- Ties the tops of two upright masts on a vineyard cart and gives small sensors a place to bolt on.
- Datum: the cart's centreline.
- The masts are steel strip, 15 mm wide and 4 mm thick, nominally 86 mm either side. Each has a 6.6 mm hole 8 mm below its top end, and the bar lies flat against their rear faces.
- The masts are set by hand in slots, so their spacing can be 3 mm out either way.
- Sensors of up to 0.5 kg fix with M6 at various places along the bar, without drilling. A jolt makes that 15 N.
- It must not stand above the masts. Ten a year, outdoors.

The mast holes are only 8 mm below the tops, so a bar centred on them can be at most 16 mm high. I take 15 mm, with round ends that leave no corner to catch shoots.

At 4 mm thick, a 15 N jolt at mid-span gives 15 x 172 / 4 = 645 N mm. Beside a 6.6 mm hole the strip keeps 22 mm³ of section modulus, so the stress is 29 MPa and mild steel is ample.

One mast gets a round hole, which fixes the bar sideways. The other gets a 28 mm slot, which accepts mast spacings from about 158 to 179 mm, well beyond the 3 mm asked. To hold that slot the bar reaches 104 mm on its side, against 94 mm on the other. Three more holes and two more slots take sensors. It is laser cut, deburred and powder coated.

The part in build123d (millimetres):

```python
"""Top bar."""

from build123d import *

M6_CLEAR = 6.6
PITCH = 50
STRIP_W, STRIP_T, STRIP_PITCH, STRIP_SLOT = 15, 4, 55, 28
MAST_Y = 86
TOP_BAR_NEAR, TOP_BAR_FAR = -104, 94


def pitched(first, count, step=PITCH):
    return [first + k * step for k in range(count)]


start = TOP_BAR_NEAR
end = TOP_BAR_FAR
more = [MAST_Y]

holes = pitched(-4 * STRIP_PITCH, 18, STRIP_PITCH)
with BuildPart() as p:
    with BuildSketch():
        with Locations(((start + end) / 2, 0)):
            SlotOverall(end - start, STRIP_W)
        with Locations(*[(x, 0) for x in (*holes, *more) if start + 7 < x < end - 7]):
            Circle(M6_CLEAR / 2, mode=Mode.SUBTRACT)
        with Locations(*[(x, 0) for x in (h + STRIP_PITCH / 2 for h in holes) if start + 4 < x - STRIP_SLOT / 2 and x + STRIP_SLOT / 2 < end - 4]):
            SlotOverall(STRIP_SLOT, M6_CLEAR, mode=Mode.SUBTRACT)
    extrude(amount=STRIP_T)

result = p.part
```
